- In a cabinet door's lock, a lever drives two push rods through links. This part joins one link to one rod and keeps the rod's end on its line.
- Datum: the axis of the link's pin; lengths run along the rod. The pin has a 5 mm tail that must stay in this part for good.
- The rod is 8 mm round steel. It starts 62 mm from the pin, in line with it, and must never come loose.
- A fixed post with an 8 mm journal guides the part. It stands 22 mm from the pin when locked. The part then moves 24.3 mm toward the lever to unlock.
- The journal is 3.6 mm long between a shoulder and a nut. The rod's axis lies 1.6 mm above the shoulder.
- Push: 100 N. The link leans up to 18°, which adds 100 x tan 18° = 33 N sideways.
- 600 a year.

A flat plate does all three jobs: it holds the pin, slides on the post and carries the rod. It is laser cut from 3 mm S235, which welds well, and zinc plated after the rod is welded in.

- **Guide slot:** 8.2 mm wide for the 8 mm journal, and 24.3 + 8.2 = 32.5 mm long, so its ends come up to the post at both ends of the stroke.
- **Width:** 18 mm leaves 4.9 mm on each side of the slot. If one side took all 33 N over 28 mm, it would see 33 x 28 / 12 mm³ = 77 N/mm².
- **Rod notch:** 8 mm wide and 23 mm long. The rod lies in it with its axis at mid-thickness, and both its sides can be welded.
- **Pin hole:** 5 mm, drilled and countersunk to 7 mm, so that the pin's tail can be riveted flush.
- **Thickness:** 3 mm in the 3.6 mm journal leaves 0.6 mm of play.

The model, in CadQuery:

```python
"""Rod coupler."""

import math
import cadquery as cq

LOCK_T = 3
POST_EYE = 8.2
STAKE_D, STAKE_SINK = 5, 7  # pins are riveted flush into a countersink
ROD_D = 8
ROD_START = 182
CRANK, LINK, LEVER_SWING = 30, 90, 70
ROD_STROKE = CRANK + LINK - CRANK * math.cos(math.radians(LEVER_SWING)) - math.sqrt(LINK**2 - (CRANK * math.sin(math.radians(LEVER_SWING))) ** 2)
COUPLER_POST = 22  # from the link's pin

fork = ROD_START - CRANK - LINK

result = (
    cq.Workplane("XY")
    .moveTo(0, 38)
    .rect(18, 94)
    .extrude(LOCK_T)
    .edges("|Z")
    .fillet(3)
    .faces(">Z")
    .workplane(origin=(0, 0, 0))
    .cskHole(STAKE_D, STAKE_SINK, 90)
    .moveTo(0, COUPLER_POST + ROD_STROKE / 2)
    .slot2D(ROD_STROKE + POST_EYE, POST_EYE, 90)
    .cutThruAll()
    .moveTo(0, fork + 15)
    .rect(ROD_D, 30)
    .cutThruAll()
)
```
